- Two of these end the steering travel of a small vehicle, one on each side, if a limit switch is overrun. Four are needed a year.
- Each stands on a 12 mm steel deck, top face z = 0.
- A steering finger, 12 mm wide and 106 mm long from its pivot, sweeps over the deck between z = 24 and z = 52 mm. It must meet the post at 100 mm radius, 37° from its middle position.
- Worst load: the stalled steering drive, 130 N m, which is 1,300 N at that radius, from one side.
- A chain runs beside one post, its underside at z = 69 mm.
- Damp and dusty; no adjustment wanted.

This is a cantilever hit from the side, so bending at the deck decides the diameter. The post is 50 mm long and overlaps the finger from 24 to 50 mm, which puts the middle of the contact 37 mm up. The moment is 1,300 × 37 = 48 N m.

A 20 mm round bar then sees 61 MPa at its foot, or 83 MPa if the finger bears at the very top. A 12 mm bar would see 284 MPa and bend, as S235 yields at 235 MPa.

Round bar needs no orientation when it is welded down, and the finger meets it on a clean line at any angle. It is sawn to length and deburred, and stays 19 mm below the chain.

The part in CadQuery (millimetres):

```python
"""Stop post."""

import cadquery as cq

STOP_D = 20
STOP_L = 50

result = cq.Workplane("XY").circle(STOP_D / 2).extrude(STOP_L)
```
